A mobile robot's battery lies in an open-ended sheet tray. One of these parts at each end keeps it from sliding out or lifting. The rear one comes off when a technician changes the battery.

Datum: the middle of the battery's underside, on the tray.

- Battery: 5.4 kg, 244.4 mm long, 122.4 mm wide, 140 mm high. In the tray it has 0.5 mm of play to each side. Its size varies a little, and it must not rattle.
- Two M4 threads under the tray at each end, 137 mm from the middle and 15 mm to either side, screwed from above.
- At the front another bracket begins 154 mm from the middle.
- On the battery's top a data socket stands from 25 to 35 mm beside the centreline, 105 to 111 mm towards the rear.
- Load: an emergency stop at 1.7 m/s² on a 1:12 ramp, 14 N along the battery.
- 400 a year.

Both ends use one piece: a strip folded twice from 1.5 mm DC01 sheet, laser-cut and zinc-plated. A foot points outward under the screws, a wall stands 0.5 mm from the battery's end, and a lip reaches back over its top.

The lip leaves 2.5 mm above the battery. A 3 mm rubber pad squeezed into that gap takes up the battery's scatter and stops rattling.

If the whole 14 N pushes on one wall at half height, the foot's fold sees 14 N x 70 mm = 1 N·m. A strip of 50 x 1.5 mm has 18.8 mm³, so the stress is 52 MPa, well under the steel's yield.

The foot ends 147 mm from the middle, 7 mm short of the front bracket. Its 4.5 mm holes lie outside the battery, so two screws free the rear clamp. A lip of the full 50 mm width would reach right to the data socket's side with no clearance. The battery's 0.5 mm of side play and 0.25 mm in the screw holes could put it 0.75 mm into the socket. So both corners of the lip's free edge are cut back 3 mm in width, over 8 mm along the battery; with both cut, the blank has no wrong side. That leaves 2.25 mm beside the socket after the play. The cuts end 2.45 mm past the socket, and the battery can move only 0.5 mm towards the wall.

The model, in FreeCAD:

```python
"""Battery clamp. One at each end, built about the battery's middle; the pack slides out once the rear one is off."""

import FreeCAD as App
import Part
from FreeCAD import Vector

CLEAR = {3: 3.4, 4: 4.5, 5: 5.5, 6: 6.6}  # clearance holes
BATTERY_L = 244.4
BATTERY_H = 140
TRAY_T, CLAMP_W, CLAMP_LIP, CLAMP_PITCH, CLAMP_SCREW_Y, PAD_GAP = 1.5, 50, 18, 30, 137, 2.5  # a 3 mm rubber pad is squeezed into the gap
CLAMP_CUT_W, CLAMP_CUT_L = 3, 8  # off both corners of the lip, to clear the battery's data socket


def folded(path, t, width):
    """Sheet along a path of square bends in YZ, centred on x = 0; the inner radius is one thickness."""
    ways = [(Vector(0, *b) - Vector(0, *a)).normalize() for a, b in zip(path, path[1:])]
    left, right, bends = [], [], []
    for point, a, b in zip(path, [ways[0]] + ways, ways + [ways[-1]]):
        turn = round(a.cross(b).x)
        aside = Vector(1, 0, 0).cross(a + b if turn else a) * (t / 2)
        left.append(Vector(0, *point) + aside)
        right.append(Vector(0, *point) - aside)
        if turn:
            bends.append((left[-1], t * (1.5 - turn / 2)))
            bends.append((right[-1], t * (1.5 + turn / 2)))

    outline = right + left[::-1]
    section = Part.Face(Part.makePolygon(outline + outline[:1]))
    section.translate(Vector(-width / 2, 0, 0))
    sheet = section.extrude(Vector(width, 0, 0))
    for radius in (t, 2 * t):
        corners = [corner for corner, r in bends if abs(r - radius) < 1e-6]
        edges = [e for e in sheet.Edges if any(e.CenterOfMass.distanceToPoint(c) < 0.01 for c in corners)]
        sheet = sheet.makeFillet(radius, edges)
    return sheet


SIDES = (1, -1)

end, top = BATTERY_L / 2 + 0.5 + TRAY_T / 2, BATTERY_H + PAD_GAP + TRAY_T / 2
clamp = folded([(CLAMP_SCREW_Y + 10, TRAY_T / 2), (end, TRAY_T / 2), (end, top), (end - CLAMP_LIP, top)], TRAY_T, CLAMP_W)

cuts = []
for s in SIDES:
    cuts.append(Part.makeCylinder(CLEAR[4] / 2, 3 * TRAY_T, Vector(s * CLAMP_PITCH / 2, CLAMP_SCREW_Y, -TRAY_T)))
    corner = Vector(s * CLAMP_W / 2 - CLAMP_CUT_W, end - CLAMP_LIP - CLAMP_CUT_L, top - TRAY_T)
    cuts.append(Part.makeBox(2 * CLAMP_CUT_W, 2 * CLAMP_CUT_L, 2 * TRAY_T, corner))
clamp = clamp.cut(cuts)

result = clamp
Part.show(result)
```
